To tilt a toy drone's camera, a micro servo needs a gear on its output shaft, 200,000 a year. From the servo's face, in mm, the shaft is round up to 0.2, then 2 across with a flat 0.75 from its axis up to 3.4. The gear drives a 35-tooth sector of module 0.5 that lies between 1.1 and 3.3, at a centre distance of 14.25; below 1.1 the camera's housing turns past, 4.95 from the shaft's axis, and the head can shift sideways by some tenths. The servo gives 7 mN m at most, it runs slowly, and nobody will ever oil it.

Module and centre distance leave one tooth number: 2 x 14.25 / 0.5 - 35 = 22. Acetal runs dry against most plastics and moulds small teeth cleanly, so it suits a gear that is never oiled.

The tips are 6 mm from the axis and would hit the housing, which passes at 4.95 mm. I therefore put the teeth on a hub 1.7 mm long and 3.8 mm across. With its end 0.2 mm from the servo's face, it holds them from 1.9 to 3.2 mm, 0.8 mm clear of the housing's edge and, with the head centred, wholly within the sector's width.

At 5.5 mm pitch radius, 7 mN m is 1.3 N. The teeth are 1.3 mm wide and, thinned for backlash, 0.77 mm thick at the root. At their tips, 1.13 mm above it, that force bends them at 6 x 1.3 x 1.13 / (1.3 x 0.77^2) = 11 MPa, far below what acetal bears.

The D-shaped bore is 0.04 mm tight, so it drives by its flat and stays on by friction. A cone at the hub's end, 2.4 mm across at its mouth, starts it on the shaft. Cut all round, the cone would take in the end of the shaft's round part, and nothing would stop the gear in its place: pushed on hard, it would go 0.2 mm too far and the hub would rub on the servo's face. I therefore end the cone at the bore's flat. Beyond the flat the hub's end stays whole, and stops on the shoulder that the shaft's round part leaves there, 0.2 mm from the servo's face. The shoulder is 0.25 mm deep and has 0.23 mm2. At 65 MPa, where acetal yields, it holds 0.23 x 65 = 15 N beyond the push that the tight bore takes, so the press's stroke is set to end there too, with the gear's outer face 3.2 mm from the servo's. The outer face has a ring groove 0.3 mm deep.

The part in CadQuery (millimetres):

```python
"""Tilt pinion. z = 0 is the inner face of the teeth, 1.9 mm from the servo's face, and z points away from the servo."""

import math
import cadquery as cq

MODULE = 0.5
PINION_TEETH = 22
BACKLASH = 0.15
PINION_W = 1.3
PINION_HUB_D = 3.8
PINION_HUB_L = 1.7
OUTPUT_D, OUTPUT_FLAT, OUTPUT_L, OUTPUT_TIGHT = 2, 0.75, 3.4, 0.04


def polar(radius, degrees):
    return radius * math.cos(math.radians(degrees)), radius * math.sin(math.radians(degrees))


def turned(profile):
    """A solid of revolution about z through (radius, z) points."""
    return cq.Workplane("XZ").polyline(profile).close().revolve(360, (0, 0, 0), (0, 1, 0))


def gear_outline(teeth):
    """The closed outline of a wheel with involute teeth of 20 degrees, the first half a pitch from the x axis."""
    pitch = MODULE * teeth / 2
    base, root, tip = pitch * math.cos(math.radians(20)), pitch - 1.25 * MODULE, pitch + MODULE
    involute = lambda r: math.sqrt((r / base) ** 2 - 1) - math.acos(base / r)
    half = lambda r: math.degrees((math.pi * MODULE - BACKLASH) / (4 * pitch) + involute(pitch) - involute(r))
    foot = base + 0.02
    step = 360 / teeth
    outline = cq.Workplane("XY").moveTo(*polar(root, step / 2 - half(foot)))
    for i in range(teeth):
        middle = (i + 0.5) * step
        outline = (
            outline.lineTo(*polar(foot, middle - half(foot)))
            .threePointArc(polar(pitch, middle - half(pitch)), polar(tip, middle - half(tip)))
            .lineTo(*polar(tip, middle + half(tip)))
            .threePointArc(polar(pitch, middle + half(pitch)), polar(foot, middle + half(foot)))
            .lineTo(*polar(root, middle + half(foot)))
            .threePointArc(polar(root, middle + step / 2), polar(root, middle + step - half(foot)))
        )
    return outline.close()


def output_section(less=0):
    radius, flat = (OUTPUT_D - less) / 2, OUTPUT_FLAT - less / 2
    y = math.sqrt(radius**2 - flat**2)
    return cq.Workplane("XY").moveTo(flat, -y).lineTo(flat, y).threePointArc((-radius, 0), (flat, -y)).close()


def make_tilt_pinion():
    hub = cq.Workplane("XY").circle(PINION_HUB_D / 2).extrude(-PINION_HUB_L)
    lead_in = OUTPUT_D / 2 + 0.2
    # the cone ends at the bore's flat; beyond it the hub stops on the shaft's shoulder
    cone = turned([(0, -PINION_HUB_L), (lead_in, -PINION_HUB_L), (0, lead_in - PINION_HUB_L)]).intersect(
        cq.Workplane("XY").box(4, 4, 4).translate((OUTPUT_FLAT - OUTPUT_TIGHT / 2 - 2, 0, 0))
    )
    return (
        gear_outline(PINION_TEETH)
        .extrude(PINION_W)
        .union(hub)
        .cut(output_section(OUTPUT_TIGHT).extrude(OUTPUT_L, both=True))
        .cut(turned([(2, PINION_W), (2.1, 1), (3.9, 1), (4, PINION_W)]))
        .cut(cone)
    )


result = make_tilt_pinion()
```
